A paving clamp and its load hang from the shaft of a rotator by this single pin.

- It passes level through a stack 64 mm wide: a 6 mm plate, a sleeve of 52 mm outside diameter with the rotator's 40 mm shaft inside, and another 6 mm plate. All have 20 mm holes, reamed in line.
- 635 kg hang on it, and rough ground doubles the load to 12.5 kN.
- The load swings and shakes, and the pin must not work its way out, even if nobody looks at it for a season.
- A mechanic must be able to draw it with a hammer and punch when the rotator is changed.
- It is exposed to rain and sand.
- 300 a year are needed.

The load shears the pin at two sections: 12,500 / (2 x 312) = 20 MPa. Bending counts for more. The pin bears on 40 mm of shaft, and on 12 mm of sleeve and plate at each side, so the moment is 12,500 x (40 + 2 x 12) / 8 = 100,000 N mm. Over the pin's section modulus of 777 mm³ that makes 129 MPa. C45 yields at about 300 MPa, so a 20 mm pin is strong enough even on rough ground; C45 is chosen because its harder surface resists wear from the shaking. It is turned to 19.93 mm, which slides into the reamed holes with little play. It is zinc plated, so that rain doesn't rust it fast in its holes; a coat of 0.01 mm takes only 0.02 mm of the play.

A 25 mm head, 4 mm high, stops it at one side. A screw or nut at the other could shake loose, so the pin runs on past the stack to take a collar, locked by a cross pin that can be driven out with a punch.

The length under the head is 84 mm: 64 for the stack, 16 for the collar and 4 to spare. The 6 mm cross hole lies 72.5 mm under the head, which leaves 0.5 mm of end play. It is outside the loaded sections, so it doesn't weaken them. A 1 mm chamfer leads the tip in.

CAD program (FreeCAD, mm):

```python
"""Yoke pin. All the load hangs on it, so a cross-pinned collar locks it.

It lies level in use, but is drawn upright, head up, with its origin under the head.
"""

import FreeCAD as App
import Part
from FreeCAD import Vector

PIN_D, PIN_PLAY = 20, 0.07
PIN_HEAD = (25, 4)  # diameter, height
LUG_T = 6
SIDE_PLAY = 0.5
COLLAR = (36, 16, 6)  # diameter, length, cross pin
YOKE_SLEEVE = (52, 56)  # diameter, length
YOKE_W = YOKE_SLEEVE[0] + 2 * LUG_T


def outline(*corners):
    """A face through corners (x, z)."""
    points = [Vector(x, 0, z) for x, z in corners]
    return Part.Face(Part.makePolygon(points + points[:1]))


def pin_profile(length):
    r, (head, high) = (PIN_D - PIN_PLAY) / 2, PIN_HEAD
    return outline((0, -length), (r - 1, -length), (r, 1 - length), (r, 0), (head / 2, 0), (head / 2, high - 1), (head / 2 - 1, high), (0, high))


YOKE_PIN_L, YOKE_PIN_HOLE = YOKE_W + COLLAR[1] + 4, YOKE_W + SIDE_PLAY + COLLAR[1] / 2

pin = pin_profile(YOKE_PIN_L).revolve(Vector(0, 0, 0), Vector(0, 0, 1), 360)
hole = Part.makeCylinder(COLLAR[2] / 2, 2 * PIN_D, Vector(0, -PIN_D, -YOKE_PIN_HOLE), Vector(0, 1, 0))

result = pin.cut(hole)
Part.show(result)
```
